A closing spring pushes this piston down, and air at 4 to 6 bar lifts it by 0.75 mm. With the valve shut, its underside is the datum and rests on the end of a 7.94 mm rod with a 3 mm air bore. It runs in a 34 mm bore. The spring, 24 mm outside and 17 mm inside, must seat at 5 mm and be kept central; it pushes with 455 to 495 N.

The cap above has a flat stop face at 23 mm, 14 mm across, round an 8 mm bore that is straight from 23.7 to 36 mm. Air enters through that bore and must reach the rod without leaking into the spring's room. The lift is to be trimmed with 8 x 14 mm shim rings, 0.5 mm thick as a rule. At 6 bar the stop takes about 440 N. The whole valve must stay light; 3,000 a year.

One turned piece of 6061-T6 does four jobs: piston, spring guide, stop and air pipe. All its diameters are cut in one chucking, since it is guided at both ends. It is anodised for wear.

The disc is 33.88 mm across and 5 mm thick, with a groove for a 2 mm O-ring at 12 % squeeze. On it stands a 16 mm hub, which centres the spring with 0.5 mm to spare all round; a 1 mm chamfer leads the coils on.

The hub ends at 21.75 mm. With a 0.5 mm shim on top, that leaves 0.75 mm to the stop face. The shim bears 440 N on about 93 mm², or 5 MPa.

Above the hub a 7.94 mm spigot enters the cap's bore, up to 29.5 mm. Its O-ring sits at 26.5 mm, in the straight part of the bore throughout the stroke. A 3 mm hole runs right through for the air.

CAD program (build123d, mm):

```python
"""Upper piston."""

from build123d import *

STROKE = 0.75
ROD_BORE, PLAY = 8, 0.06  # guides of stem, rod and spigot
BREAK = 0.3
UPPER_BORE = 34
PISTON_GROOVE, ROD_GROOVE = (2.6, 1.75), (2, 1.25)
PISTON_H = 5
PISTON_PLAY = 0.12
UPPER_Z = 54
SPIGOT_SEAL_Z = 80.5
SPIGOT_TOP = 83.5
AIR_D = 3
SHIM_T = 0.5
SPRING_GUIDE_D, SPRING_LEAD = 16, 1
OPEN_STOP_Z = 77
SHIM_Z = OPEN_STOP_Z - STROKE - SHIM_T
ROD_D = ROD_BORE - PLAY


def outline(corners):
    """Corners (diameter, z) or (diameter, z, chamfer) of a turned contour, as points (radius, z)."""
    points = [Vector(c[0] / 2, c[1]) for c in corners]
    result = []
    for i, (point, corner) in enumerate(zip(points, corners)):
        sides = (points[i - 1], points[(i + 1) % len(points)])
        result += [point + (side - point).normalized() * corner[2] for side in sides] if corner[2:] else [point]
    return [(p.X, p.Y) for p in result]


def half_section(corners):
    with BuildSketch(Plane.XZ) as sketch:
        Polygon(*outline(corners), align=None)
    return sketch.sketch


def groove(d, root_d, z, width):
    """Section of a groove from the diameter d to its root, its middle at z."""
    return half_section([(root_d, z - width / 2), (d, z - width / 2), (d, z + width / 2), (root_d, z + width / 2)])


def seal_groove(bore, z, width, depth):
    return bore, bore - 2 * depth, z, width


UPPER_D, HUB_TOP, UPPER_H = UPPER_BORE - PISTON_PLAY, SHIM_Z - UPPER_Z, SPIGOT_TOP - UPPER_Z
UPPER_OUTSIDE = [(ROD_D, UPPER_H, BREAK), (ROD_D, HUB_TOP), (SPRING_GUIDE_D, HUB_TOP, SPRING_LEAD),
                 (SPRING_GUIDE_D, PISTON_H), (UPPER_D, PISTON_H, BREAK)]
UPPER_GROOVES = [seal_groove(ROD_BORE, SPIGOT_SEAL_Z - UPPER_Z, *ROD_GROOVE), seal_groove(UPPER_BORE, PISTON_H / 2, *PISTON_GROOVE)]

with BuildPart() as piston:
    revolve(half_section([(0, UPPER_H), *UPPER_OUTSIDE, (UPPER_D, 0, BREAK), (0, 0)]))
    for sizes in UPPER_GROOVES:
        revolve(groove(*sizes), mode=Mode.SUBTRACT)
    Hole(AIR_D / 2)

result = piston.part
```
